The emergency stops in the sides of our delivery robot must not stick out where they catch on door frames, but a flat hand has to hit them. I want each one sunk into the tower's wall.

The wall is 4 mm ABS with a 96 mm round hole. The button is a standard 22 mm type: a 22.3 mm panel hole with a 3.4 mm notch 11.3 mm from its centre. Its head is 40 mm across and its top stands 39 mm above the panel it is mounted in. Let the head stand 5 to 10 mm out of the wall, and leave at least 18 mm round it so that fingers can twist it free. Behind the wall there are 100 mm of room.

Expect slaps of 100 N. It should be easy to see. Two per robot makes 100 a year.

A round cup puts the button's panel 28 mm behind the wall's inner face, 32 mm behind its outside. The 39 mm head then stands 7 mm out, enough for a flat hand.

The cup is 90 mm wide at the mouth and 80 mm at the floor. That leaves 20 mm round the head at the bottom and 25 mm at the mouth for the fingers.

A spigot of 95.6 mm centres the cup in the wall's hole and ends flush outside. Behind it a 106 mm flange lies against the wall's inside and is bonded there. A slap therefore pulls on the bond, which has a ring 5 mm wide all round.

At 100 a year I print it in yellow ABS: no mould, and the same plastic as the wall, so one adhesive suits both. The floor is 3 mm thick; 100 N puts about 5 MPa in its outer edge (3F / 2πt²).

The part in build123d (millimetres):

```python
"""Stop well."""

from build123d import *

WALL = 3
PLAY = 0.2  # round a piece that is bonded into an opening
SHELL_T = 4
STOP_WELL = 90
STOP_FLOOR = 80
STOP_DEPTH = 28
STOP_HOLE, STOP_KEY, STOP_KEY_AT = 22.3, 3.4, (0, -11.3)  # 22 mm panel hole to IEC 60947-5-1, with its notch against turning

mouth, floor, spigot = STOP_WELL / 2, STOP_FLOOR / 2, STOP_WELL / 2 + WALL - PLAY
with BuildPart() as well:
    with BuildSketch(Plane.XZ):
        Polygon((STOP_HOLE / 2, -STOP_DEPTH - WALL), (floor + WALL, -STOP_DEPTH - WALL), (mouth + WALL, -8), (mouth + 8, -2), (mouth + 8, 0), (spigot, 0), (spigot, SHELL_T - 0.5), (spigot - 0.5, SHELL_T),
                (mouth, SHELL_T), (mouth, 0), (floor, -STOP_DEPTH), (STOP_HOLE / 2, -STOP_DEPTH), align=None)
    revolve(axis=Axis.Z)
    with Locations((*STOP_KEY_AT, -STOP_DEPTH)):
        Hole(STOP_KEY / 2, WALL)

result = well.part
```
